When a gripper is taken off its arm, the controller board lies open to hands and loose screws. Cover it, and keep its plugs and leads away from the metal above.

From the board's upper face: the board is 59 mm across and sits in a 60 mm bore. Three M2 screws hold it, on a 48 mm circle at 90, 210 and 330°; they should hold the cover too. Connectors and wiring need as much height as there is, most of all in the middle. A socket's body comes in through the bore's wall, up to 5.9 mm high.

Above lies a metal plate. Its rim is at 7.9 mm. Its recessed middle is at 12.4 mm, but screw heads hang there down to 9.1 mm, leaving 39.5 mm free between them.

No load beyond a push of the hand. It's an insulator for 24 V, indoors. We build 400 a year and can't pay for a mould.

The room above the board has two levels, so the lid has too. A dome 38 mm across rises to 11.9 mm between the screw heads and gives the plugs and leads 10.9 mm of height. Around it, a brim at 7.4 mm passes under the plate's rim and stays 6.4 mm above the board, over the socket's body.

Both levels stay 0.5 mm below the metal. A powder print can come out 0.3 mm high and a 1.6 mm board 0.16 mm too thick, 0.46 mm together. A brim at 7.7 mm, only 0.2 mm under the plate's rim, could then foul it by 0.26 mm and keep the plate off its seat; a dome at 12 mm could foul the recess by 0.06 mm. The lower brim still clears the socket's body by 0.5 mm, and the lower dome costs the plugs only 0.1 mm of height.

The brim is 59.2 mm across, 0.4 mm short of the bore all round. There is no outer wall, since the bore itself closes the side, and that leaves the board's edge free.

Three posts of 6.4 mm stand on the board at its screws. Each has a 4.4 mm well down to a seat 1.2 mm thick, so a short M2 screw clamps lid and board together and the head is sunk out of the way.

PA12 insulates and takes knocks at a 1 mm wall. Printed from powder, it needs neither a mould nor supports under the dome.

The model, in OpenSCAD:

```openscad
// Board lid. Stands on the controller, under its three screws; the dome takes the plugs and leads.

$fn = 96;
eps = 0.01;

RING_BORE = 60;
STANDOFF_R = 24;
STANDOFF_ANGLES = [90, 210, 330];

// shields the board while the plate is off
LID_T = 1;
LID_H = 7.4;
LID_DOME_D = 38;
LID_DOME_H = 11.9;
LID_POST_D = 6.4;
LID_WELL_D = 4.4;
LID_SEAT = 1.2;

RACE_GAP = 0.4;
CLEAR_2 = 2.4;

brim = RING_BORE / 2 - RACE_GAP;
dome = LID_DOME_D / 2;

module at_standoffs() {
    for (a = STANDOFF_ANGLES)
        rotate([0, 0, a]) translate([STANDOFF_R, 0, 0]) children();
}

// A solid of revolution about z, from (radius, z) corners.
module turned(points) {
    rotate_extrude() polygon(points);
}

difference() {
    union() {
        turned([
            [0, LID_DOME_H], [0, LID_DOME_H - LID_T],
            [dome - LID_T, LID_DOME_H - LID_T], [dome - LID_T, LID_H - LID_T],
            [brim, LID_H - LID_T], [brim, LID_H],
            [dome, LID_H], [dome, LID_DOME_H]
        ]);
        at_standoffs() cylinder(d = LID_POST_D, h = LID_H);
    }
    at_standoffs() {
        translate([0, 0, -eps]) cylinder(d = CLEAR_2, h = LID_H + 2 * eps);
        translate([0, 0, LID_SEAT]) cylinder(d = LID_WELL_D, h = LID_H - LID_SEAT + eps);
    }
}
```
